This link keeps the rear chassis of a folding toy car level while the torso rises. It joins a pin on the torso to a pin on the chassis.

- Both pins are 6 mm across and 91.2 mm apart.
- The torso's pin sits 9.8 mm from the hip axis. An 8.6 mm hub turns on that axis in the rod's own plane. In the worst pose the line between the pins passes 4.3 mm from the axis, 8.8 mm along from the torso's pin.
- Sideways, the room is 4 mm between the torso's side and the thigh's ear. More than 28.5 mm from the hip axis the torso ends, and there are 9 mm more on that side, as far as the battery. The battery's leads lie in that room and leave about 2 mm of it free.
- Worst load: 130 N of compression, when a hand presses on the car.
- Swings under 180 degrees, slowly, greased.
- 50,000 a year.

A straight 6 mm bar would run into the hub: 4.3 - 3 leaves 1.3 mm where 4.3 is needed. So the rod bows out by 4 mm, with its knee 9 mm from the torso's pin, and clears the hub by about 0.5 mm.

Compression on a bowed strut asks for stiffness, hence nylon with 30 % glass, injection moulded. The bar is 3 mm thick to fit the 4 mm gap. Alone it would buckle sideways: pi² x 5500 MPa x 13.5 mm⁴ / 91.2² = 88 N, under the 130 N asked. A 2 mm rib therefore stands on the battery's side along the middle, from 40 to 77 mm, where the torso no longer limits the room. It raises the section there to about 35 mm⁴. As drawn it passes the battery's leads by about 0.5 mm, but the rod can slide some 0.6 mm toward the torso, and then the rib touches them. It must become 1.5 mm high and 4 mm wide: that gives about 37 mm⁴ and still leaves about 0.4 mm when the rod lies against the torso.

A gusset deepens the knee to about 9.5 mm; bending and compression together stay near 20 MPa. The eyes are 9.8 mm across with 6.2 mm bores.

The part in CadQuery (millimetres):

```python
"""Tail rod. The torso's pin is at the origin, the chassis's pin along x, and the face at z = 0 lies toward the torso.

It carries a hand's push on the car: a gusset backs its knee, and its rib faces the battery."""

import math
import cadquery as cq

DRAFT = 1.0
PLAY = 0.2  # on the diameter of a moulded running fit
HIP = (87, 138)
TAIL_PIN = (110, 52)


def polar(radius, angle, about=(0, 0)):
    return about[0] + radius * math.cos(math.radians(angle)), about[1] + radius * math.sin(math.radians(angle))


def bore(centre, d, start, end, mouth=0.3):
    """A seat with a lead-in at start."""
    return (
        cq.Workplane("XZ")
        .polyline([(0, start - 0.01), (d / 2 + mouth, start - 0.01), (d / 2, start + mouth), (d / 2, end), (0, end)])
        .close()
        .revolve(360, (0, 0), (0, 1))
        .translate((*centre, 0))
    )


TAIL_ROD_PIN_D = 6
ROD_T = 3
TAIL_CRANK = (9.8, 85)  # throw and direction
TAIL_LUG = polar(15, 45, TAIL_PIN)
TAIL_CRANK_PIN = polar(*TAIL_CRANK, HIP)


def rod(length, knee, bow, pins):
    """A link that bows round the hip axis near its first pin."""
    edge = lambda side: [(0, side), (knee, bow + side), (2.5 * knee, side), (length, side)]
    link = (
        cq.Workplane("XY")
        .polyline(edge(-3) + edge(3)[::-1])
        .close()
        .extrude(ROD_T)
        .edges("|Z")
        .edges(cq.selectors.BoxSelector((knee - 1, -20, -1), (2.5 * knee + 1, 20, ROD_T + 1)))
        .fillet(6)
    )
    for x, d in zip((0, length), pins):
        link = link.union(cq.Workplane("XY").center(x, 0).circle((d + 3.8) / 2).extrude(ROD_T))
    for x, d in zip((0, length), pins):
        link = link.cut(bore((x, 0), d + PLAY, 0, ROD_T + 1))
    return link


length = math.dist(TAIL_CRANK_PIN, TAIL_LUG)

gusset = (
    cq.Workplane("XY")
    .polyline([(-1.6, 4.5), (4.5, 2), (22, 2), (38, 2.9), (8, 11)])
    .close()
    .extrude(ROD_T)
    .edges("|Z and >Y")
    .fillet(8)
)

rib_start, rib_end = 40, length - 14
rib = (
    cq.Workplane("XY", origin=((rib_start + rib_end) / 2, 0, 0.1))
    .placeSketch(cq.Sketch().rect(rib_end - rib_start, 2).vertices().fillet(0.8))
    .extrude(-2.1, taper=DRAFT)
)

result = rod(length, 9, 4, (TAIL_ROD_PIN_D, TAIL_ROD_PIN_D)).union(gusset).union(rib)
```
